A robot's wrist is built and wired on the bench, then joined to the end of the forearm's tube. The joint between them must be stiff, and must come apart for repair. This part is that joint. Heights start at the wrist's face.

- Wrist: a 74 mm recess, 6 mm deep; twelve M3 threads on an 84 mm circle from 0°, 8 mm deep; a 3 mm dowel on the same circle at 45°, standing out 3.5 mm.
- Tube: 100 mm outside, sized to 92.6 mm inside for 58 mm, starting at 3 mm. It can be drilled together with this part.
- Cables run through; keep at least 60 mm open.
- Loads: 150 N m bending and 150 N m twist, reversing.
- It must go back in the same angle every time.
- Anything outside the tube shows. 300 a year.

Play would make the arm nod, so the plug fits the tube closely over a long length. Its spigot is 92.57 mm across and 57 mm long. Bending of 150 N m then becomes a pair of forces of about 4 kN near its ends.

It is turned from 6061-T6 hollow bar and anodised, so that the spigot does not gall; only the edge of the 102 mm rim, which shows, is powder coated. The rim's faces are masked: a coat there would settle under the M3 screws, whose grip carries the twist into the wrist. A 73.9 mm pilot centres it on the wrist.

The twelve M3 screws sit at the bottom of 32 mm deep counterbores and are driven from the open end before the tube goes on. Bending loads the worst with 4 × 150 / (12 × 0.084) = 0.6 kN. They are of class 12.9 and tightened to 1.8 N m, so each presses with about 1.8 / (0.2 × 0.003) = 3,000 N. On clean, dry faces, with a friction of 0.15, the twelve hold 12 × 3,000 × 0.15 × 0.042 = 227 N m of twist, against 150.

Round the skirt are twelve M4 threads that draw the tube's wall down, set between the M3 screws. Two pressed 5 mm pins take the twist, about 1.6 kN each. They stand at 15° and 165°, so the plug fits one way only.

CAD program (CadQuery, mm):

```python
"""Wrist plug. The one end of a link that comes apart. Its long, close spigot takes the bending and two pins take the twist; twelve screws draw the tube's wall down on it."""

from math import radians, tan
import cadquery as cq

CLEARANCE = {2.5: 2.9, 3: 3.4, 4: 4.5, 5: 5.5, 6: 6.6, 12: 13.5}
COUNTERBORE = {3: 6, 4: 8, 5: 9.5, 6: 11, 12: 22}
DRILL_POINT = 140
REAM_STOCK = 0.2
LINK_PLAY = 0.1
LEAD_IN = 0.5
SPIGOT = 4
DOWELS, DOWEL_PLAY = {3: (8, 4.5), 4: (10, 5.5), 8: (18, 9.5)}, 0.1  # diameter: length, depth of the holes
CLOSE_PLAY = 0.03  # of a dowel or spigot that carries load

BOLTS = 12
HALF_PITCH = 15
DOWEL_ANGLE = 45
WRIST_CIRCLE, WRIST_SCREW, WRIST_DOWEL = 84, 3, 3
WRIST_PILOT = WRIST_CIRCLE - 3 * WRIST_SCREW - 1
FORE_TUBE = 100
SEAT_WALL = 3.7
PLUG, PLUG_RIM, PLUG_BORE, PLUG_SKIRT_BORE, PLUG_SEAT = 60, 3, 68, 74, 28  # joins the forearm to the wrist
PLUG_SCREW = 4
PLUG_SCREW_AT = 20
LINK_PIN = 5
LINK_PIN_GRIP = 0.02  # the pins' holes open into the link, so they are reamed undersize
PLUG_PIN_AT = 10
PLUG_PINS = (15, 165)


def corners(section):
    """The points of a section of (diameter, z) or (diameter, z, chamfer), as (radius, z) with the chamfers worked in."""
    spots, points = [cq.Vector(p[0] / 2, p[1]) for p in section], []
    for k, (spot, given) in enumerate(zip(spots, section)):
        beside = (spots[k - 1], spots[(k + 1) % len(spots)])
        points += [spot + (other - spot).normalized() * given[2] for other in beside] if len(given) > 2 else [spot]
    return [(p.x, p.y) for p in points]


def turned(*section):
    """A body of revolution about z."""
    return cq.Workplane("XZ").polyline(corners(section)).close().revolve(360, (0, 0, 0), (0, 1, 0))


def point_of(diameter, angle=DRILL_POINT):
    return diameter / 2 / tan(radians(angle / 2))


def dowel_hole(diameter, depth):
    """A blind dowel hole, upward from the origin."""
    core = round(diameter - REAM_STOCK, 1)
    return turned((0, 0), (diameter, 0), (diameter, depth), (core, depth), (core, depth + 1), (0, depth + 1 + point_of(core)))


def drill_round(body, angles, z, diameter, depth):
    """Drills inward from the tube's skin."""
    drill = cq.Workplane("YZ", origin=(FORE_TUBE / 2, 0, z)).circle(diameter / 2).extrude(-depth)
    for turn in angles:
        body = body.cut(drill.rotate((0, 0, 0), (0, 0, 1), turn))
    return body


PLUG_SPIGOT = FORE_TUBE - 2 * SEAT_WALL - CLOSE_PLAY


def wrist_plug_section():
    pilot = WRIST_PILOT - LINK_PLAY
    return [(PLUG_BORE, -SPIGOT, LEAD_IN), (pilot, -SPIGOT, LEAD_IN), (pilot, 0), (FORE_TUBE + 2, 0, LEAD_IN), (FORE_TUBE + 2, PLUG_RIM, LEAD_IN), (PLUG_SPIGOT, PLUG_RIM), (PLUG_SPIGOT, PLUG, 1),
            (PLUG_SKIRT_BORE, PLUG, LEAD_IN), (PLUG_SKIRT_BORE, PLUG_RIM + 3), (PLUG_BORE, PLUG_RIM)]


wall = (FORE_TUBE - PLUG_SKIRT_BORE) / 2 + 1
part = (
    turned(*wrist_plug_section())
    .faces(">Z").workplane(origin=(0, 0, 0))
    .polarArray(WRIST_CIRCLE / 2, 0, 360, BOLTS)
    .cboreHole(CLEARANCE[WRIST_SCREW], COUNTERBORE[WRIST_SCREW], PLUG - PLUG_SEAT, PLUG)
)
part = part.cut(
    dowel_hole(WRIST_DOWEL + DOWEL_PLAY, DOWELS[WRIST_DOWEL][1])
    .translate((WRIST_CIRCLE / 2, 0, 0))
    .rotate((0, 0, 0), (0, 0, 1), DOWEL_ANGLE)
)
# Round the forearm's end, between the screws of the wrist's face.
part = drill_round(part, range(HALF_PITCH, 360, 2 * HALF_PITCH), PLUG_SCREW_AT, PLUG_SCREW, wall)
part = drill_round(part, PLUG_PINS, PLUG_PIN_AT, LINK_PIN - LINK_PIN_GRIP, wall)

result = part
```
